- Job: closes the underside of the hollow sill along one side of a 12 t transfer vehicle.
- Datum: the vehicle's middle, across and lengthwise, and the floor.
- Inner neighbour: side wall, outer face at 845 across. Outer neighbour: skirt, inner face at 962.
- The side wall has nine windows into the sill, 90 high and 280 to 450 long, with their middle 140 above the floor.
- Both ends are cut off at 45° by corner plates, whose inner faces meet the wall's line at 2,470.7 lengthwise and the skirt's at 2,353.7.
- Wall and skirt end 60 above the floor; nothing may hang lower.
- Each of two loaded arms presses 29.4 kN on the sill's top, 70 outside the wall and about 155 above this piece, over some 430 of length.
- Indoor halls, wet floors at times. Quantity: 24 a year.

The arm's load tries to roll the sill about the wall. At this level that is a push of 29.4 × 70 / 155 = 13 kN against the wall. Spread over 430 mm of a 6 mm plate it gives 5 MPa, so 6 mm is ample.

The piece is one flat strip, 117 mm wide, 4,940 long at the wall and 4,706 at the skirt. Its 45° ends stop 0.5 mm short of the corner plates. Across it has no play, so it goes in from below before the skirt, which is then set against its outer edge; that way nothing needs trimming. It lies flush with the lower edges of wall and skirt and keeps the 60 mm of floor clearance.

Laser cutting gives the long edges and the mitres in one go. S355 welds to its neighbours with plain fillets, and it is painted with the frame. The flush underside leaves no corner for a fillet, so both lie on the top face, inside the sill: the wall's is laid before the skirt goes on, the skirt's through the wall's windows and, beyond the last of them, through the sill's open ends before the corner plates go on.

CAD program (CadQuery, mm):

```python
"""Sill bottom.

x runs lengthwise and y outward, both from the vehicle's middle; z = 0 is the plate's mid-thickness, 63 above the floor.
"""

import cadquery as cq

WALL_X = 845
SKIRT_X, SKIRT_Y, SKIRT_T = 970, 2365, 8
SKIRT_IN = SKIRT_X - SKIRT_T
SILL_BOTTOM_T = 6


def make_sill_bottom():
    short = SKIRT_Y - 1.5 * SKIRT_T
    long = short + SKIRT_IN - WALL_X
    return (
        cq.Workplane("XY")
        .polyline([(-long, WALL_X), (long, WALL_X), (short, SKIRT_IN), (-short, SKIRT_IN)])
        .close()
        .extrude(SILL_BOTTOM_T / 2, both=True)
    )


result = make_sill_bottom()
```
